This shaft turns a lidar cradle under a drone, once a second and without end, and lets the lidar's lead through its middle. Distances run inward from the cradle's mounting face, which has a 20 mm centring hole and takes four M3 screws on a 34 mm circle. A seal lip for a 28 mm journal runs between 5 and 9 mm. The fixed barrel that holds it, 58 mm across, ends 4 mm from the face. Two bearings of 25 mm bore sit at 12 to 19 and 25 to 32 mm, and a motor rotor of 25.03 mm bore at 41 to 49 mm. An encoder hub fits on the inner end with three M2.5 screws on a 19.6 mm circle. A fixed slip ring, 12.5 mm across, reaches in as far as 40 mm; beyond it a soft ring, 17 mm across and 5 long, drives its rotor. The load is 32 N, 68 mm outside the face, and 0.6 N m from the motor. Make 400 a year.

The load is small: at the outer bearing 32 × 0.084 = 2.7 N m on a 25 × 17 mm tube gives about 2 MPa. What matters is that bearings, motor, encoder and cradle share one axis, so I turn everything on one piece of 7075-T6 and anodise it.

The main diameter is 25.006 mm, a light press in the bearings. It steps up to 28 mm at 12 mm from the face, and that shoulder locates the outer bearing and carries on as the seal's journal. A 44 mm flange, 3.4 mm thick, takes the M3 threads, and a 19.96 mm spigot centres the cradle.

The bore is 17 mm for the lead and the soft ring. At the inner end it narrows to 14 mm. The step stops the soft ring, the slip ring still passes with 0.75 mm all round, and the thicker wall has room for the three M2.5 threads.

The part in build123d (millimetres):

```python
"""Head spindle. Its axis is x, pointing outward; the cradle's mounting face is at x = 75, so a distance d inward from it is x = 75 - d."""

import math
from build123d import *

TORQUE_X = 26
CRADLE_X = (75, 105)
SPINDLE_X = TORQUE_X - 2.5
SPINDLE_BORE = 17
COUPLING_X = 35.5
SPINDLE = [(7, SPINDLE_X, 0.3), (12.503, SPINDLE_X, 0.5), (12.503, 63), (14, 63, 0.4), (14, 71.6), (22, 71.6, 0.3), (22, CRADLE_X[0], 0.3), (9.98, CRADLE_X[0]), (9.98, 77, 0.4), (SPINDLE_BORE / 2, 77, 0.6),
           (SPINDLE_BORE / 2, COUPLING_X), (7, COUPLING_X)]
HUB_SCREW_R = 9.8
FLANGE_SCREW_R = 17


def ring_of(radius, count, first=0):
    return [(radius * math.cos(a), radius * math.sin(a)) for a in (math.radians(first + 360 * k / count) for k in range(count))]


def chamfered(profile):
    """The points (radius, height) of a turned profile; a third number chamfers that corner."""
    points = []
    for k, (r, h, *size) in enumerate(profile):
        for other in (profile[k - 1], profile[(k + 1) % len(profile)]) if size else ():
            far = math.hypot(other[0] - r, other[1] - h)
            points.append((r + (other[0] - r) * size[0] / far, h + (other[1] - h) * size[0] / far))
        points += [] if size else [(r, h)]
    return points


def turned(profile, plane=Plane.XY):
    """A profile revolved about the plane's normal."""
    return plane * Solid.revolve(Face(Wire.make_polygon([(r, 0, h) for r, h in chamfered(profile)])), 360, Axis.Z)


def pegs(places, d, start, end, plane=Plane.XY, d_end=None):
    """A cylinder or cone at each place (u, v) of the plane, from one height to another."""
    feet = [Plane(plane.from_local_coords((u, v, start)), x_dir=plane.x_dir, z_dir=plane.z_dir * math.copysign(1, end - start)) for u, v in places]
    return [Solid.make_cone(d / 2, d_end / 2, abs(end - start), foot) if d_end else Solid.make_cylinder(d / 2, abs(end - start), foot) for foot in feet]


def holes(places, d, start, end, plane=Plane.XY, d_end=None):
    add(pegs(places, d, start, end, plane, d_end), mode=Mode.SUBTRACT)


ALONG_X = Plane.YZ  # places are (y, z), heights x

with BuildPart() as spindle:
    add(turned(SPINDLE, ALONG_X))
    holes(ring_of(FLANGE_SCREW_R, 4, 45), 3, 71.6, CRADLE_X[0], ALONG_X)
    holes(ring_of(HUB_SCREW_R, 3), 2.5, SPINDLE_X, SPINDLE_X + 8, ALONG_X)

result = spindle.part
```
